Background: a drone's propeller sits above its motor pod on a short stem, and owners replace broken propellers themselves. 400,000 stems a year.

Requirements, with heights from the shaft's upper shoulder:
- Shaft: knurled 1.7 mm tip, 0 to 6.3 mm, pressed in once and never removed. Its end fixes the stem's height.
- Below, a bronze bush of 4 mm ends at -0.3. The stem's lower end runs on it when the rotor is not lifting.
- A collar of 5.3 mm bore surrounds the stem up to 0.2 mm.
- Propeller: underside at 8.6 mm, and a socket up to 10.9 mm with two flats 3.5 mm apart. Its 1 mm floor rests on the stem's top.
- One 1.4 by 4 mm tapping screw, with its head on that floor, holds the propeller.
- Torque 7 mN m, lift 0.45 N, 5,800 rpm.

The stem must grip steel, hold a screw through several propeller changes and rub on bronze. PA6 does all three, and it is moulded in one piece.

The body is 4.8 mm at the bottom, 0.25 mm clear of the collar all round, and widens slightly upward for the mould to a shoulder at 8.5 mm. Above it, two flats 3.4 mm apart carry the torque, so the screw only holds the propeller down. The shoulder stays 0.1 mm below the propeller, which makes sure that the propeller seats on the stem's top.

From below, a 1.62 mm bore takes the shaft's tip with 0.08 mm of interference. It is 6.3 mm deep, and its floor sets the height. One millimetre of nylon separates it from the screw's 1.1 mm pilot, which is 3.6 mm deep for the 3 mm of screw that enters. The mould feeds at the shoulder, away from the running end.

CAD program (CadQuery, mm):

```python
"""Rotor hub."""

import math
import cadquery as cq

WALL = 1.0
DRAFT = 0.8  # degrees
PLAY = 0.1  # a side, between moulded faces
KNURL_GRIP = 0.08
SMALL_PILOT = 1.1
POD_TOP_Z = 37
SHAFT_TIP_D = 1.7
SHAFT_TOP_Z = 43.9
BUSH_PROUD = 0.3
FLOAT_DOWN = 0.3
CAP_Z = 50.5  # the centre of the cap that covers the propeller's screw
CAP_SKIRT = 1.5
DRUM_H = 2.8
STEM_D = 4.8
STEM_Z = POD_TOP_Z + BUSH_PROUD + FLOAT_DOWN
TANG_Z, TANG_FLATS = (CAP_Z - CAP_SKIRT - DRUM_H - PLAY, CAP_Z - 2), 3.4  # the stem ends in two flats, and a screw under the cap holds the propeller on them
SLOPE = math.tan(math.radians(DRAFT))


def peg(d, narrow_z, wide_z):
    """A drafted boss."""
    wide_r = d / 2 + abs(wide_z - narrow_z) * SLOPE
    return (
        cq.Workplane("YZ")
        .polyline([(0, narrow_z), (d / 2, narrow_z), (wide_r, wide_z), (0, wide_z)])
        .close()
        .revolve(360, (0, 0), (0, 1))
    )


def rod(d, z0, z1):
    return cq.Workplane("XY", origin=(0, 0, z0)).circle(d / 2).extrude(z1 - z0)


def tang():
    """The stem's upper end, with its two flats."""
    low_z, top_z = TANG_Z
    height = top_z - low_z + 0.2
    growth = 2 * height * SLOPE
    flats = (
        cq.Workplane("XY", origin=(0, 0, low_z - 0.1))
        .rect(2 * STEM_D + growth, TANG_FLATS + growth)
        .workplane(offset=height)
        .rect(2 * STEM_D, TANG_FLATS)
        .loft(ruled=True)
    )
    return peg(STEM_D, top_z, low_z).intersect(flats)


def make_rotor_hub():
    """The stem under the propeller. It is pressed on until the shaft meets the bore's floor, which sets the rotor's float.
    The shaft's upper shoulder, from which the brief counts heights, is at z = 37.6 here (STEM_Z)."""
    return (
        peg(STEM_D, STEM_Z, TANG_Z[0])
        .union(tang())
        .faces(">Z")
        .edges()
        .chamfer(0.3)
        .cut(rod(SHAFT_TIP_D - KNURL_GRIP, STEM_Z, SHAFT_TOP_Z))
        .cut(rod(SMALL_PILOT, SHAFT_TOP_Z + WALL, TANG_Z[1]))
        .faces("<Z")
        .edges(cq.selectors.RadiusNthSelector(0))
        .chamfer(0.2)
    )


result = make_rotor_hub()
```
